Under a cargo drone, a sling ring hangs on a hinged hook until a pin is drawn. This body holds hook and pin, and hangs from the load beam.

Datum: the pin's axis (x), with x = 0 under the drone's centre; z up.
- Beam: 40 mm wide, underside at z = 32, running along x. Sleeves for M8 bolts cross it at x = -28 and x = 12, z = 54.
- Hook: 12 mm thick, on an 8 mm pivot at x = 22, z = 4. It reaches x = -36 and z = 12. It drops by 90° and must stop there; its tail then reaches 8.5 mm above the pivot.
- Pin: 12 mm, tip at x = -30, drawn toward -x. It slides in a bush 14 mm outside and 25 mm long.
- The ring, of 10 mm rod, hangs on the hook near x = 0 and must fall freely.
- Load 2,000 N, swinging; mud and rain.
- 50 a year.

Hook pivot, pin and beam bolts must stay in line under a swinging load, so one milled body holds them all. I use 7075-T6, which is harder than the 6000 grades and wears less where the ring knocks against it.

The top straddles the beam with two cheeks 6.9 mm thick, bolted through the beam's sleeves. Below, the body narrows to 25 mm, with 10.5 mm radii in the corners.

A gap 22 mm long crosses the lower part at x = 0. It keeps the ring in place and leaves 14 mm above the hook for its 10 mm rod. The cheeks run on above the gap and join both ends.

A slot 12.4 mm wide guides the hook. Its roof is at z = 12.5, so the tail meets it after 90° and stops the hook. The slot ends at x = -43, which leaves 25 mm of solid metal for the bush, close to where the hook loads the pin.

The model, in CadQuery:

```python
"""Load clevis."""

import cadquery as cq

SNUG = {5: 5.2, 6: 6.2, 8: 8.2}  # holes in which a screw locates
LEAD = 0.5  # lead-in chamfer
BUSH_D = 14
BEAM_W = 40
BEAM_H = 50
BEAM_L = 738
LOAD_DROP = 32
CLEVIS_XS, CLEVIS_GAP, CLEVIS_THROAT, CLEVIS_W, CLEVIS_BOTTOM, CLEVIS_FLARE = (-68, 33), 22, 26, 25, -12, (16, 30)
CHEEK_W, CLEVIS_TOP, CLEVIS_BOLTS = 54, 67, ((-28, 54), (12, 54))
HOOK_W = 12
HOOK_R = 8
HOOK_X = 22
HOOK_Z = 4
HOOK_NOSE_X = -36
HOOK_PIN_D = 8
HOOK_SLOT = HOOK_W + 0.4
HOOK_ROOF = HOOK_Z + HOOK_R + 0.5

half = [(CLEVIS_W / 2, CLEVIS_BOTTOM), (CLEVIS_W / 2, CLEVIS_FLARE[0]), (CHEEK_W / 2, CLEVIS_FLARE[1]), (CHEEK_W / 2, CLEVIS_TOP)]
body = (
    cq.Workplane("YZ")
    .workplane(offset=CLEVIS_XS[0])
    .polyline(half + [(-y, z) for y, z in half[::-1]])
    .close()
    .extrude(CLEVIS_XS[1] - CLEVIS_XS[0])
)
body = body.edges("|X").filter(lambda e: abs(e.Center().z - CLEVIS_FLARE[0]) < 0.01).fillet(10.5)
body = body.edges("|X and <Z").fillet(4)

beam = cq.Workplane("XY", origin=(0, 0, LOAD_DROP)).rect(BEAM_L, BEAM_W + 0.2).extrude(BEAM_H)
throat = cq.Workplane("XY", origin=(0, 0, CLEVIS_THROAT)).rect(CLEVIS_GAP, CHEEK_W).extrude(-BEAM_H)
hook = (
    cq.Workplane("XY", origin=(0, 0, HOOK_ROOF))
    .slot2D(2 * (1 - HOOK_NOSE_X) + HOOK_SLOT, HOOK_SLOT)
    .extrude(-BEAM_H)
)
pin = cq.Workplane("XZ").center(HOOK_X, HOOK_Z).circle(HOOK_PIN_D / 2).extrude(CHEEK_W, both=True)
bolts = cq.Workplane("XZ").pushPoints(CLEVIS_BOLTS).circle(SNUG[8] / 2).extrude(CHEEK_W, both=True)

result = (
    body.cut(beam)
    .cut(throat)
    .cut(hook)
    .faces("<X")
    .workplane(origin=(0, 0, 0))
    .cskHole(BUSH_D, BUSH_D + 2 * LEAD, 90, depth=-CLEVIS_XS[0])
    .cut(pin)
    .cut(bolts)
)
```
